- Fast input piece of a strain wave reducer: it holds a thin ball bearing in an oval shape and turns with the motor.
- Datum: the face on the motor's side, on the axis.
- Bearing: inner ring with a 36 mm bore, 5.2 mm wide, flush with the datum. Round when free, it must be sprung 0.45 mm outward on one axis and 0.45 mm inward on the other. Its free radial clearance is 0.010 to 0.015 mm.
- Motor shaft: 20 mm, with a shoulder against the datum face and four M3 screws on a 26 mm circle. It centres this piece and takes the thrust.
- Behind: screw heads 8.5 mm from the datum.
- Torque 0.5 N m, average speed 2,000 rpm.
- Annual quantity: 2,000.

The oval must run true to the motor shaft, so oval, 20 mm H7 bore and threads are milled in one set-up on a slug turned from C45 bar. The oval is left 0.1 mm proud all round and then cam-ground on a mandrel in the finished bore, to +0/-0.006 mm in diameter. Milling alone spreads by about 0.02 mm, more than the whole 0.012 mm by which the oval is to sit tight: a small one would be loose, and a large one would swell the ring past the bearing's clearance. The bearing's bore can itself be up to 0.012 mm under 36 mm, which would double the press. So each bearing's bore is gauged, its cam is ground to 0.012 mm over that measure, and the two stay a pair.

The oval measures 36.9 × 35.1 mm. It is 0.006 to 0.012 mm larger in diameter than its bearing's bore, so it sits tight; the bearing's own clearance takes up the swelling. At 5.2 mm thick it is flush with the bearing on both sides and stays 3.3 mm clear of the screw heads.

The long axis is wider than the free, round ring. A lead-in on the inner face, 0.5 mm across and 0.87 mm along, brings its radius down to 17.96 mm, just under the ring's 18 mm, so it starts by itself.

Four M3 threads go right through and leave 1.5 mm of steel to the bore. They can also take a puller.

The part in CadQuery (millimetres):

```python
"""Cam. Its inner face is at z = 0; the datum, on the motor's side, is at z = 5.2."""

import math
import cadquery as cq

edge = 0.3  # chamfers and lead-ins
module = 0.5
deflection = 0.9 * module  # of the bearing, on the radius
cam_d = 36  # mean diameter of the oval
cam_height = 5.2
cam_bore = 20  # H7, for the motor shaft
cam_circle = 26
cam_count = 4
cam_thread = 3
cam_sink = 3.6
cam_hole_angle = 12  # from the long axis
cam_press = 0.012  # swells the inner ring by 0.01, which the bearing's clearance takes up: its outer ring is not pushed out further
cam_lead, cam_lead_angle = 0.5, 30  # on the inner face; wider than the deflection, so that it starts in the round ring
cam_lead_length = cam_lead / math.tan(math.radians(cam_lead_angle))


def oval(d, wave=deflection):
    """A circle of diameter d, sprung out by wave along x and in by as much along y."""
    return cq.Workplane("XY").ellipse(d / 2 + wave, d / 2 - wave)


cam = (
    oval(cam_d + cam_press)
    .extrude(cam_height)
    .faces("<Z")
    .edges()
    .chamfer(cam_lead_length, cam_lead)  # along the side, then on the inner face
    .faces(">Z")
    .edges()
    .chamfer(edge)
    .faces(">Z")
    .workplane(origin=(0, 0, 0))
    .hole(cam_bore)
    .edges("%CIRCLE")
    .chamfer(edge)
)
for face, angle in (
    (cq.Plane((0, 0, cam_height), (1, 0, 0), (0, 0, 1)), cam_hole_angle),
    (cq.Plane((0, 0, 0), (1, 0, 0), (0, 0, -1)), -cam_hole_angle),
):
    cam = (
        cam.copyWorkplane(cq.Workplane(face))
        .polarArray(cam_circle / 2, angle, 360, cam_count)
        .cskHole(cam_thread, cam_sink, 90)
    )

result = cam
```
